An anti-tip wheel trails behind each side of a power wheelchair. It needs a fixed axle on the inboard face of its rail.

- Rail: steel tube, 25.4 mm wide, 3 mm wall. It can be drilled through both walls, up to 18 mm.
- Wheel bearing: 20 mm bore, 16 mm wide, sealed; its inner ring is 27 mm outside.
- The wheel's ribs stand 4 mm out past the bearing toward the rail and must not rub.
- An M10 × 20 bolt with a 30 mm washer holds the bearing's inner ring from the free end.
- Load: 1,600 N at the bearing's middle, when the laden chair rears up onto both wheels.
- Wet, muddy use; the wheel must come off for service.
- Annual need: 800.

The load hangs beside the rail, so the axle must not depend on one thin wall. A 15.9 mm pilot runs through both walls, 25.4 mm long, and a 26 mm collar seats on the near face for the weld.

The collar is 8 mm thick. That leaves 4 mm between the wheel's ribs and the rail, and 26 mm stays inside the bearing's 27 mm inner ring, clear of the seal.

The bearing seat is 19.97 mm in diameter and 15.5 mm long. It ends 0.5 mm short of the bearing, so the washer clamps the ring and not the axle.

With the load 16 mm from the rail, bending is 25.6 N·m. The pilot, even with the M10 thread reaching into it, sees about 77 MPa. S355 bar is ample and welds well.

All diameters share one axis, so it is turned, tapped 24 mm deep and coated with the chassis, its seat masked.

The model, in FreeCAD:

```python
"""Stub axle."""

import math
import FreeCAD as App
import Part
from FreeCAD import Vector


def tan(angle):
    return math.tan(math.radians(angle))


TUBE = 25.4
PITCH = {3: 0.5, 4: 0.7, 5: 0.8, 6: 1, 8: 1.25, 10: 1.5, 12: 1.75}
BEARING_W = 16
AXLE_D = 19.97
AXLE_TAP = 24
SLEEVE_D = 26
STUB_PILOT, STUB_COLLAR = 16, 8


def turned(profile):
    """A solid of revolution about z from corners (radius, z)."""
    points = [Vector(x, 0, z) for x, z in profile]
    face = Part.Face(Part.makePolygon(points + points[:1]))
    return face.revolve(Vector(0, 0, 0), Vector(0, 0, 1), 360)


STUB_END = STUB_COLLAR + BEARING_W - 0.5


def drill_point(thread, z, way):
    """Corners of the core hole that runs on past a blind thread's end at z."""
    r, run = (thread - PITCH[thread]) / 2, 3 * PITCH[thread]
    return [(r, z), (r, z + way * run), (0, z + way * (run + r / tan(70)))]


r, p = AXLE_D / 2, STUB_PILOT / 2 - 0.05

result = turned([(0, -TUBE), (p - 0.5, -TUBE), (p, 0.5 - TUBE), (p, 0), (SLEEVE_D / 2, 0), (SLEEVE_D / 2, STUB_COLLAR), (r, STUB_COLLAR), (r, STUB_END - 0.5), (r - 0.5, STUB_END),
               (5, STUB_END), (5, STUB_END - AXLE_TAP), *drill_point(10, STUB_END - AXLE_TAP, -1)])
Part.show(result)
```
